What joins the magnet to the shaft in our fan motor? That's this part, 500,000 a year.

Work from the magnet's middle. The magnet is a brittle ferrite ring, 25 mm outside, 8 mm bore and 12 mm long. Each end face has a cross of notches, 2.5 mm wide and 1 mm deep, reaching 5.5 mm from the axis. The shaft is 3.17 mm, with two grooves 1.5 mm wide and 2.7 mm in diameter at ±5.75 and a knurl between them.

The bearings' inner faces are at ±10.8, and a loose 0.5 mm washer, 7 mm across, runs at each end; we want 0.2 to 0.8 mm of end play in total. Round each bearing a fixed cap with an 8 mm hole starts at ±10.35.

It carries 8 mNm at 2,700 rpm, and 40 N along the shaft once. The magnet must stay tight and centred from +32 down to -30 °C.

Pressing a brittle ring onto a shaft risks cracking it, so the hub is moulded in place between the two, in PBT-GF30. The mould centres the magnet by its ground outside, and the plastic fills bore, notches, grooves and knurl in one shot.

Plastic shrinks more than ferrite, so in the cold the hub may come loose in the bore. Two things deal with that. Flanges 13 mm across and 1.5 thick shrink onto the magnet's ends and clamp it. The plastic in the crossed notches forms radial keys, which drive the magnet and keep it centred even when the bore has let go. At a mean radius of 4.75 mm, 8 mNm is under 2 N on all the keys together.

A 7 mm boss at each end matches the washers and brings the length to 20.1 mm. Between faces 21.6 mm apart, with two 0.5 mm washers, that leaves 0.5 mm of end play.

The model, in FreeCAD:

```python
"""Rotor hub. Moulded between shaft and magnet: its flanges shrink onto the magnet's ends, and radial keys drive it and keep it centred in the cold."""

from math import radians, tan
import FreeCAD as App
import Part
from FreeCAD import Vector

DRAFT = 0.5
WALL = 1.5
SHAFT_D, SHAFT_TOP, SHAFT_END, TIP = 3.17, 49.5, -24, 0.7  # takes a fan blade with a 1/8 inch push-on hub
KNURL_L, GROOVE_D, GROOVE_W = 10, 2.7, 1.5  # the hub keys into the furrows of a knurl and into a groove at each end of it
GROOVES = [s * (KNURL_L + GROOVE_W) / 2 for s in (1, -1)]
MAGNET_D, MAGNET_BORE, MAGNET_L = 25, 8, 12
KEY_L, KEY_W, KEY_H = 11, 2.5, 1  # a cross of notches in each end of the magnet
HUB_D, HUB_L, HUB_COLLAR = 7, 20.1, 13  # leaves 0.5 of end play


def lean(height):
    """How far a drafted wall leans over that height."""
    return height * tan(radians(DRAFT))


def make_shaft():
    shaft = Part.makeCylinder(SHAFT_D / 2, SHAFT_TOP - SHAFT_END, Vector(0, 0, SHAFT_END))
    shaft = shaft.makeFillet(TIP, [e for e in shaft.Edges if isinstance(e.Curve, Part.Circle)])
    for z in GROOVES:
        base = Vector(0, 0, z - GROOVE_W / 2)
        groove = Part.makeCylinder(SHAFT_D, GROOVE_W, base).cut(Part.makeCylinder(GROOVE_D / 2, GROOVE_W, base))
        shaft = shaft.cut(groove)
    return shaft


def make_magnet():
    base = Vector(0, 0, -MAGNET_L / 2)
    magnet = Part.makeCylinder(MAGNET_D / 2, MAGNET_L, base).cut(Part.makeCylinder(MAGNET_BORE / 2, MAGNET_L, base))
    cross = Part.makeBox(KEY_L, KEY_W, 2 * KEY_H, Vector(-KEY_L / 2, -KEY_W / 2, -KEY_H)).fuse(
        Part.makeBox(KEY_W, KEY_L, 2 * KEY_H, Vector(-KEY_W / 2, -KEY_L / 2, -KEY_H))
    )
    for s in (1, -1):
        magnet = magnet.cut(cross.translated(Vector(0, 0, s * MAGNET_L / 2)))
    return magnet


end, boss, collar = MAGNET_L / 2, HUB_D / 2, HUB_COLLAR / 2
half = [(0, HUB_L / 2), (boss, HUB_L / 2), (boss + 0.4, end + WALL), (collar - lean(WALL), end + WALL), (collar, end)]
outline = [Vector(r, 0, z) for r, z in half + [(r, -z) for r, z in half[::-1]]]
profile = Part.Face(Part.makePolygon(outline + outline[:1]))
hub = profile.revolve(Vector(0, 0, 0), Vector(0, 0, 1), 360)
hub = hub.cut(make_shaft()).cut(make_magnet()).removeSplitter()

result = hub
Part.show(result)
```
